- A small platform on top of a racing quadcopter, on which the pilot fixes an action camera of up to 100 g.
- It floats on four soft rubber mounts and may touch nothing else. From the deck's centre, they stand at x = ±19.5, y = ±17.5 mm.
- Each mount has a 7 mm neck, grooved for a sheet 1.5 mm thick, and a head 8.6 mm across that must bear on the sheet all round.
- Load: at full throttle the aircraft pulls 3.3 g, so the camera presses with 3.2 N. Landings are hard.
- Propeller tips sweep to 38 mm from the centreline, so the deck must stay well inside that.
- Mass counts: the aircraft is tight on weight.
- Dry weather, outdoors. 30,000 a year.

A flat sheet is enough here, because the mounts do the springing and the load in flight is only a few newtons. It is routed from 1.5 mm phenolic laminate, the thickness that the mounts' grooves take. Hard landings load it far more. Its weakest section runs across both windows and the centre hole, where 15.4 mm of sheet is left. At about 100 MPa that bears some 65 N in the middle of the 35 mm between the mounts, or 65 g on a 100 g camera. A worse crash can break the deck.

The plan is drawn tightly round the four 7 mm holes: about 50 mm wide and 47 mm long, with the sides drawn in between the corners. At least 1.6 mm of sheet is left round each hole. The heads overlap the holes by only 0.8 mm, so they bear fully.

Two triangular windows lighten the middle and leave a web from corner to corner, so the camera's weight runs straight to the mounts. There is also a 3 mm hole at the centre. All corners are rounded, which lets a router cut the part with one tool and leaves no sharp notch for a crack to start from.

The part in build123d (millimetres):

```python
"""Camera deck."""

import math
from build123d import *

CORNERS = {"front left": (1, -1), "front right": (-1, -1), "rear right": (-1, 1), "rear left": (1, 1)}
PLATE_T = 1.5
POCKET_DEPTH = 1
DECK_Y = -57
DAMPER_X = 19.5
DAMPER_Y = 17.5
DECK_QUARTER = [(22.3, 12, 4), (26.3, 19, 4.5), (19, 24.8, 4.5), (8, 14, 3)]
DECK_WINDOW, DECK_HOLE = [(16.7, -11.5, 1.1), (16.7, 11.5, 1.1), (3, 0, 1.1)], 3
DAMPER_NECK = 7
DOWN = (Align.CENTER, Align.CENTER, Align.MAX)


def flipped(corners):
    return [(-x, y, r) for x, y, r in reversed(corners)]


def both_sides(half):
    return half + flipped([c for c in half if c[0]])


def around(corners):
    return zip(corners[-1:] + corners, corners, corners[1:] + corners[:1])


def turns(corners):
    """Start, middle and end of the arc at each corner."""
    arcs = []
    for before, (x, y, radius), after in around(corners):
        tip = Vector(x, y)
        a, b = (Vector(*before[:2]) - tip).normalized(), (Vector(*after[:2]) - tip).normalized()
        half = math.radians(a.get_angle(b)) / 2
        reach = radius / math.tan(half)
        arcs.append((tip + a * reach, tip + (a + b).normalized() * (radius / math.sin(half) - radius), tip + b * reach))
    return arcs


def rounded(corners):
    """The face inside a list of corners (x, y, radius)."""
    ends = turns(corners)
    arcs = [Edge.make_three_point_arc(*turn) for turn, corner in zip(ends, corners) if corner[2]]
    face = Face(Wire(arcs + [Edge.make_line(one[2], two[0]) for _, one, two in around(ends)]))
    return face if face.normal_at().Z > 0 else -face


DAMPERS = [(sx * DAMPER_X, DECK_Y + sy * DAMPER_Y) for sx, sy in CORNERS.values()]


def make_plate(outline, windows, holes, thickness, pockets=None):
    with BuildPart() as plate:
        with BuildSketch():
            add(rounded(outline))
            for window in windows:
                add(rounded(window), mode=Mode.SUBTRACT)
        extrude(amount=thickness)
        for d, places in holes.items():
            with Locations(places):
                Hole(d / 2)
        for d, places in (pockets or {}).items():
            with Locations([(x, y, thickness) for x, y in places]):
                Cylinder(d / 2, POCKET_DEPTH, align=DOWN, mode=Mode.SUBTRACT)
    return plate.part


def camera_deck_plan():
    half = [(x, -y, r) for x, y, r in reversed(DECK_QUARTER)] + DECK_QUARTER
    holes = {DECK_HOLE: [(0, 0)], DAMPER_NECK: [(x, y - DECK_Y) for x, y in DAMPERS]}
    return both_sides(half), [DECK_WINDOW, flipped(DECK_WINDOW)], holes, PLATE_T


result = make_plate(*camera_deck_plan())
```
